A toy dinosaur's torso rears 68° about the rear axle. Design its left half, which meets the right half on the middle plane. 200,000 a year.

Datum: the axle's centre on the middle plane; x forward, z up, w outward (mm).
- Axle 3 mm; free between the chassis at w 26.2 and the wheel at w 30.5.
- Leg: plate 1.5 thick, inner face at w 31, swinging 91° on a 5.8 eye at (45, 17.5), whose boss reaches out to w 35.9; a screw and washer hold it on. Its arc slot, 5.2 wide, has radius 16 and starts at (59.5, 24.3).
- Turning sleeves, 5.6 across, at (82, 13.5) and (112, 23.5), ending at w 18.8.
- A rod sliding inside, outer face at w 17.5 near x 0 to 16, z 42; keep it upright.
- Lamp, 3 mm, at (51.4, 11.1), shining outward.
- Deck boss landing at x -5, w 38, z 28.7, with 25 N down.
- Chassis lid, flat at z 4.75 from x 36 to 46; the folded torso's weight goes there. Its rear top, at z 26.5 from x -27 to -14 and out to w 25.9, stops the torso just past 68°.

The half is an ABS shell, injection moulded with a 1.4 mm wall and open at the middle plane, so the sleeves and the rod can be laid in before it closes.

An ear from w 26.35 to 30.3 turns on the axle between chassis and wheel. The hip is a 5.6 mm stub with a rubbing ring round it, and two pads further out steady the leg plate. A 5 mm hollow peg runs in the arc slot and ends the leg's swing both ways.

The deck lands on a mudguard ledge 31 mm long and 2.1 thick at its root. With 25 N at 9.4 mm from the wall it works at 235/22.8 = 10 MPa. A foot on the lower edge comes down on the lid and takes the folded torso's weight.

Inside, a rib ends 0.3 mm from the rod and keeps it upright. The sleeves run in 5.8 mm bores. Two deep screw wells close the halves, each with a recess that locates the other half.

CAD program (CadQuery, mm):

```python
"""Torso left.

Drawn from the side in (x, y), with y up from the floor: the axle's centre is at (0, 22.5), so y is the brief's z + 22.5.
The half is drawn with w along +z and mirrored at the end, so in the result w runs along -z.
"""

import math
import cadquery as cq

WALL = 1.4
DRAFT = 0.8
PLAY = 0.2
PILOT = 1.8
THROUGH = 2.6
WELL = 5
WELL_OUT = 7.6
SEAT = 1.3
AXLE_D = 3
LED_D = 3  # 3 mm leaded lamp
WHEEL_R = 22.5
REAR_AXLE = (0, WHEEL_R)
HIP = (45, 40)
SHOULDER = (82, 36)
NECK = (112, 46)
LIFT = 68
TRUSS_W = 17.5
ROD_GUIDE = (0, 16, 64, 65.4)
SLEEVE_D = 5.6
SPIGOT_D = 4
SPIGOT_L = 1
LEVER_W = (22.2, 27)
EYE_D, EYE_W, EAR_W = 7, (26.35, 28.6), 30.3
UP_STOP = (-23, -21, 10)  # the rib that lands on the lid just past full lift: from x to x as it then stands, and its height
LOOM_HOLE = (2.6, 20.5)
LOOM_CLIP = (15, 35)
BUSTLE = (-13.5, 49)
TORSO_W, NECK_W = 28.6, 18.5
TORSO = [(0, [(-30, 5, 1), (70.8, 5, 1), (70.8, 52, 3), (64, 68.6, 2), (52, 70.6, 6), (-30, 70.6, 1)]),
         (16, [(-30, 5, 1), (70.4, 5, 1), (70.4, 52, 3), (63.6, 68.3, 2), (52, 70.3, 6), (-30, 70.3, 1)]),
         (TORSO_W, [(-30, 5, 1), (64, 5, 1), (64, 51, 3), (52.5, 67.3, 2), (44, 69, 6), (-30, 69, 1)])]
THROAT = [(58, 5, 1), (92, 5, 1), (96, 34.5, 1), (109, 37, 3), (122, 44, 5), (116, 53, 5), (98, 61, 3), (91.5, 61, 2), (83, 53, 3), (58, 53, 1)]
SPINE = [(55, 46, 1), (77, 46, 1), (76.5, 53.6, 1), (72.3, 54, 1), (71.5, 61, 8), (67.5, 66.6, 5), (55, 67.6, 1)]
SPINE_RIBS = [((69.6, 57.5), 5), ((68.1, 61.7), 30), ((64.8, 64.4), 70)]  # place and bearing
TORSO_FOOT = [(37, 29.3, 0.5), (38.5, 27.4, 0.5), (46, 27.4, 0.5), (47.5, 29.3, 0.5)]  # comes down on the lid when the torso is folded, so that a hand's weight spares the drive that lifts it
TORSO_EDGE = [(3.8, 18.7, 3.7), (3.8, 26.2, 0.4), (24, 26.2, 4), (32, 29.3, 4), *TORSO_FOOT, (69, 29.3, 2), (76, 30.5, 2), (130, 30.5), (130, 80), (-20.5, 80), (-20.5, 49.3, 1), (-13, 47, 2), (-3.2, 18.7, 3.7)]
SHOULDER_PANEL = [(56.5, 64.3, 0.6), (63, 65.3, 0.6), (68, 54, 0.6), (65, 52, 0.6)]
TORSO_SCREWS = [(46.2, 63.3), (97.3, 39)]
MUDGUARD, MUDGUARD_Z, MUDGUARD_W, DECK_SCREW = (-20, 11), (49.4, 51.2), 44, (-5, 38)
HIP_D, HIP_W, HIP_LAMP = 5.6, 36, (9, -45)  # the lamp's radius and bearing from the hip
HIP_STOP, HIP_STOP_D, HIP_PADS, HIP_PLAY = (16, 25), 5, (12.5, 140, 215), 0.1  # radius and bearings of the peg that ends a leg's swing, and of its rubbing pads
CHEST_W = 12.5
LEG_W = 32.5
LEG_T = 1.5


def rim(points, radii):
    """A closed wire through the points, its corners rounded as far as the sides allow."""
    n = len(points)
    ways = [((points[i - 1] - p).normalized(), (points[(i + 1) % n] - p).normalized()) for i, p in enumerate(points)]
    halves = [math.acos(max(-1, min(1, u.dot(v)))) / 2 for u, v in ways]
    wanted = [r / math.tan(h) for r, h in zip(radii, halves)]
    room = [min(1, 0.95 * (points[(i + 1) % n] - p).Length / (wanted[i] + wanted[(i + 1) % n] or 1e-9)) for i, p in enumerate(points)]
    cuts = [t * min(room[i - 1], room[i]) for i, t in enumerate(wanted)]
    edges = []
    for i, (p, (u, v), h, t) in enumerate(zip(points, ways, halves, cuts)):
        if t:
            middle = p + (u + v).normalized() * (t * (1 - math.sin(h)) / math.cos(h))
            edges.append(cq.Edge.makeThreePointArc(p + u * t, middle, p + v * t))
        k = (i + 1) % n
        edges.append(cq.Edge.makeLine(p + v * t, points[k] + ways[k][0] * cuts[k]))
    return cq.Wire.assembleEdges(edges)


def radii(outline):
    return [p[2] if len(p) > 2 else 0 for p in outline]


def flat(outline, z=0.0):
    """An outline of (x, y, corner radius) at height z."""
    return rim([cq.Vector(p[0], p[1], z) for p in outline], radii(outline))


def inset(outline, by):
    """The outline with each side moved inward."""
    spots = [complex(*p[:2]) for p in outline]
    turn = math.copysign(1, sum((a.conjugate() * b).imag for a, b in zip(spots, spots[1:] + spots[:1])))
    moved = []
    for i, (p, r) in enumerate(zip(spots, radii(outline))):
        u, v = p - spots[i - 1], spots[(i + 1) % len(spots)] - p
        u, v = u / abs(u), v / abs(v)
        bend = u.conjugate() * v
        q = p + 1j * turn * by * (u + v) / (1 + bend.real)
        moved.append((q.real, q.imag, r and max(r - by * math.copysign(1, bend.imag * turn), 0.2)))
    return moved


def oblong(x0, x1, y0, y1, r=0.0):
    return [(x0, y0, r), (x1, y0, r), (x1, y1, r), (x0, y1, r)]


def lean(height, draft=DRAFT):
    return abs(height) * math.tan(math.radians(draft))


def prism(outline, z0, z1, draft=DRAFT):
    """The outline at z0, narrowing by the draft toward z1."""
    if not draft:
        return cq.Solid.extrudeLinear(flat(outline, z0), [], cq.Vector(0, 0, z1 - z0))
    return cq.Solid.makeLoft([flat(outline, z0), flat(inset(outline, lean(z1 - z0, draft)), z1)], True)


def post(at, d, z0, z1, draft=DRAFT):
    """A round post, or the pin that cores a hole: d across at z0, narrowing by the draft toward z1."""
    base, way = cq.Vector(at[0], at[1], z0), cq.Vector(0, 0, math.copysign(1, z1 - z0))
    if not draft:
        return cq.Solid.makeCylinder(d / 2, abs(z1 - z0), base, way)
    return cq.Solid.makeCone(d / 2, d / 2 - lean(z1 - z0, draft), abs(z1 - z0), base, way)


def bore(at, d, z0, z1):
    return post(at, d, z0, z1, 0)


def pilot(at, z0, z1):
    """The cored hole for a screw, from its mouth at z0."""
    return post(at, PILOT + 0.04, z0, z1, 0.55)


def lead_in(d, z, way, at=(0, 0)):
    """The chamfer at a hole's mouth."""
    return post(at, d + 0.6, z, z + way * 0.4, 40)


def spigot_joint(at):
    """Where a screw joins two halves: what this one loses."""
    return [bore(at, THROUGH, -1, SPIGOT_L + SEAT + 1), bore(at, SPIGOT_D + 0.1, -1, SPIGOT_L), lead_in(SPIGOT_D + 0.1, 0, 1, at)]


def across(profile, y0, y1):
    """A profile of (x, z, corner radius), drawn along y."""
    return cq.Solid.extrudeLinear(rim([cq.Vector(p[0], y0, p[1]) for p in profile], radii(profile)), [], cq.Vector(0, y1 - y0, 0))


def mound(rings, wall=0.0):
    """A faceted solid through (height, outline) rings; with a wall, the room inside it."""
    return cq.Solid.makeLoft([flat(inset(o, wall), z - wall) for z, o in rings], True)


def pad(outline, z0, z1, edge):
    """The rings of a drafted pad whose top edge is rounded off."""
    return [(z0, outline), *((z1 - edge * drop, inset(outline, lean(z1 - z0) + edge * step)) for drop, step in ((1, 0), (0.3, 0.3), (0, 1)))]


def group(*shapes):
    """Several solids on one workplane, to be added or cut together."""
    return cq.Workplane("XY").newObject(shapes)


def polar(r, angle, about=(0, 0)):
    return about[0] + r * math.cos(math.radians(angle)), about[1] + r * math.sin(math.radians(angle))


def band(start, end, width):
    """The outline of a strip along a line, with round ends."""
    a, b = complex(*start), complex(*end)
    u = (b - a) / abs(b - a) * width / 2
    return [(q.real, q.imag, 0.47 * width) for q in (a - u + 1j * u, b + u + 1j * u, b + u - 1j * u, a - u - 1j * u)]


LAMP = polar(*HIP_LAMP, HIP)
HIP_PEG = polar(*HIP_STOP, HIP)


def torso_body(wall=0.0):
    steps = ((1, 9),) if wall else ((0, 4), (0.9, 8.5), (1.8, 12.5))
    ribs = [mound([(-1, inset(SPINE, step)), (w, inset(SPINE, step + 0.4))], wall) for step, w in steps]
    trunk = mound([(w - (not w), outline) for w, outline in TORSO], wall)
    return cq.Workplane(obj=trunk).union(group(mound(pad(THROAT, -1, NECK_W, 1), wall), *ribs))


def torso_openings():
    """Where the wall along the seam is left away: under the tail, at the end of the neck and over the chest."""
    return [prism(oblong(-40, 24, 60, 80), -2, TORSO_W - WALL - 2.2), prism([(94, 56), (108, 44), (126, 42), (126, 70), (94, 70)], -2, NECK_W - WALL - 0.3),
            prism([(90, 25), (100, 25), (100, 34), (96.8, 34.3), (90, 37)], -2, CHEST_W + 0.6)]


def torso_half():
    inner = TORSO_W - WALL
    half = (
        torso_body()
        .union(group(*(prism(band(at, polar(0.9, way, at), 1.4), 0, 11.5) for at, way in SPINE_RIBS)))
        .cut(torso_body(WALL))
        .cut(group(*torso_openings()))
        .cut(cq.Workplane(obj=prism(SHOULDER_PANEL, 17, 30, 0)).cut(mound(TORSO, 0.4)))
    )

    # an ear that bears on the chassis, the rod's guide, the stop past full lift, and two posts between which the lamps' wires are wedged
    x0, x1, height = UP_STOP
    stop = prism(oblong(x0, x1, BUSTLE[1], BUSTLE[1] + height, 0.4), inner + 0.2, LEVER_W[0], 0.6)
    half = half.union(group(
        bore(REAR_AXLE, EYE_D, EYE_W[0], EAR_W),
        prism(oblong(*ROD_GUIDE, 0.5), inner + 0.2, TRUSS_W + 0.3, 0.6),
        stop.rotate(cq.Vector(*REAR_AXLE, 0), cq.Vector(*REAR_AXLE, 1), -LIFT - 0.5),
    ))
    half = half.union(group(*(post(polar(2.4, 30 + a, LOOM_CLIP), 2.7, inner + 0.2, LOOM_HOLE[1] - 1.5, 0.6) for a in (90, -90))))
    half = half.intersect(cq.Workplane(obj=prism(TORSO_EDGE, 0, 50, 0)))

    # mudguard, with a notch for the deck's screw
    x, w = DECK_SCREW
    half = (
        half
        .union(group(prism(oblong(*MUDGUARD, MUDGUARD_Z[0] - 0.15, MUDGUARD_Z[1] + 0.15, 0.5), TORSO_W - 0.5, MUDGUARD_W, 0.6)))
        .cut(group(across([(x - 1.3, w - 1.3, 1.2), (x + 1.3, w - 1.3, 1.2), (x + 1.6, 50), (x - 1.6, 50)], 45, 55)))
    )

    # hip pivot with its rubbing ring, pads and stop peg, lamp socket and screw tubes
    foot, face = TORSO_W - 0.5, LEG_W - LEG_T - HIP_PLAY
    half = half.union(group(
        post(HIP, HIP_D, foot, HIP_W, 0.6),
        post(HIP, HIP_D + 4, foot, face),
        *(post(polar(HIP_PADS[0], a, HIP), 3, foot, face) for a in HIP_PADS[1:]),
        post(HIP_PEG, HIP_STOP_D + 2.4, foot, face),
        bore(HIP_PEG, HIP_STOP_D, foot, LEG_W),
        post(LAMP, LED_D + 3, inner + 0.5, inner - 1.5),
    ))
    for at in TORSO_SCREWS:
        top = TORSO_W if at[0] < 60 else NECK_W
        half = (
            half
            .union(group(post(at, WELL_OUT + lean(2 * top), top - 0.5, 0)))
            .cut(group(post(at, WELL + lean(2 * top), top + 1, SPIGOT_L + SEAT), *spigot_joint(at)))
        )
    return half.cut(group(
        bore(REAR_AXLE, AXLE_D + PLAY, 20, 35),
        pilot(HIP, HIP_W, TORSO_W - 0.4),
        post(HIP_PEG, HIP_STOP_D - 2.4, inner - 0.5, LEG_W - SEAT),
        bore(LAMP, LED_D + 0.1, 20, 30),
        *(bore(at, SLEEVE_D + PLAY, 10, 20) for at in (SHOULDER, NECK)),
    ))


piece = torso_half()

result = piece.mirror("XY")
```
